Two cross members close the ring frame of a spray drone between its corners, 4,000 a year, and each carries up to 100 N m of upright bending from the arms. Measured from the piece's middle, the corners' walls stand at y ±126, and from each a tongue 8 mm thick (x 0 to 8), 44.5 mm high and 40 mm long reaches inward, with root radii of 1 mm at x 8 and 2 mm on its other sides; it takes M5 screws at y 94 and 118, z ±14, and 6 mm pins at z 0, all from the +x side, and upright M4 screws at x 4, y 106 from above and below. A rubber tank pad sits on the face at x −10, leg brackets bolt against x 10, and seals and trays meet the top and bottom at z ±25, outdoors and under wash water.

The neighbours ask for a straight hollow bar of 50 x 20 mm with flat faces, which is stock box tube in 6061-T6. Sawing and a drill jig are all that it needs, and anodising protects it from spray.

A 2 mm wall leaves 46 mm inside for the 44.5 mm tongue, and brings the outer wall flat against it at x 8. At the section that the upright M4 holes weaken, 100 N m gives about 37 MPa.

The ends are sawn 4 degrees off square. They close on the corners at the tank's side, where the joint shows, and stand 1.4 mm clear at the outer side, so the tongues' root radii do not hold the tube off. Screw holes are 5.5 mm, free for M5. The pin holes are 6 mm, so that the spring pins, and not the screws, set the position.

CAD program (build123d, mm):

```python
"""Cross member."""

import math
from build123d import *

def sin(degrees):
    return math.sin(math.radians(degrees))


def cos(degrees):
    return math.cos(math.radians(degrees))


SIDES = LEFT, RIGHT = -1, 1
CLEARANCE = {3: 3.4, 4: 4.5, 5: 5.5}
RING_X = 138
BEAM_H = 50
CROSS_W, CROSS_WALL, CROSS_HALF = 20, 2, 126
CROSS_MITRE = 4  # its ends close on the tank's side, and clear the tongues' roots
CROSS_X = RING_X + CROSS_W
CROSS_TONGUE_T = 8
CROSS_DOWELS = (94, 118)
JOINT_ROWS = (-14, 14)
DOWEL_D = 6
CROSS_SCREWS = [(y, z) for y in CROSS_DOWELS for z in JOINT_ROWS]
TONGUE_POST = (CROSS_X - CROSS_WALL - CROSS_TONGUE_T / 2, 106)  # upright M4 for trays and cover


def facet(point, bearing, elevation):
    return Plane(point, z_dir=(cos(elevation) * cos(bearing), cos(elevation) * sin(bearing), sin(elevation)))


def rod(d, start, way, length):
    return Solid.make_cylinder(d / 2, length, Plane(start, z_dir=way))


def cross_member_holes():
    holes = [(CLEARANCE[5], Vector(CROSS_W / 2, side * y, z), Vector(-1, 0, 0)) for side in SIDES for y, z in CROSS_SCREWS]
    holes += [(DOWEL_D, Vector(CROSS_W / 2, side * y, 0), Vector(-1, 0, 0)) for side in SIDES for y in CROSS_DOWELS]
    return holes + [(CLEARANCE[4], Vector(TONGUE_POST[0] - CROSS_X + CROSS_W / 2, side * TONGUE_POST[1], way * BEAM_H / 2), Vector(0, 0, -way))
                    for side in SIDES for way in (-1, 1)]


with BuildPart() as part:
    with BuildSketch(Plane.XZ):
        Rectangle(CROSS_W, BEAM_H)
        Rectangle(CROSS_W - 2 * CROSS_WALL, BEAM_H - 2 * CROSS_WALL, mode=Mode.SUBTRACT)
    extrude(amount=CROSS_HALF, both=True)
    for side in SIDES:
        split(bisect_by=facet((-CROSS_W / 2, side * CROSS_HALF, 0), side * (90 - CROSS_MITRE), 0), keep=Keep.BOTTOM)
    add([rod(d, mouth, way, 2 * CROSS_WALL) for d, mouth, way in cross_member_holes()], mode=Mode.SUBTRACT)

result = part.part
```
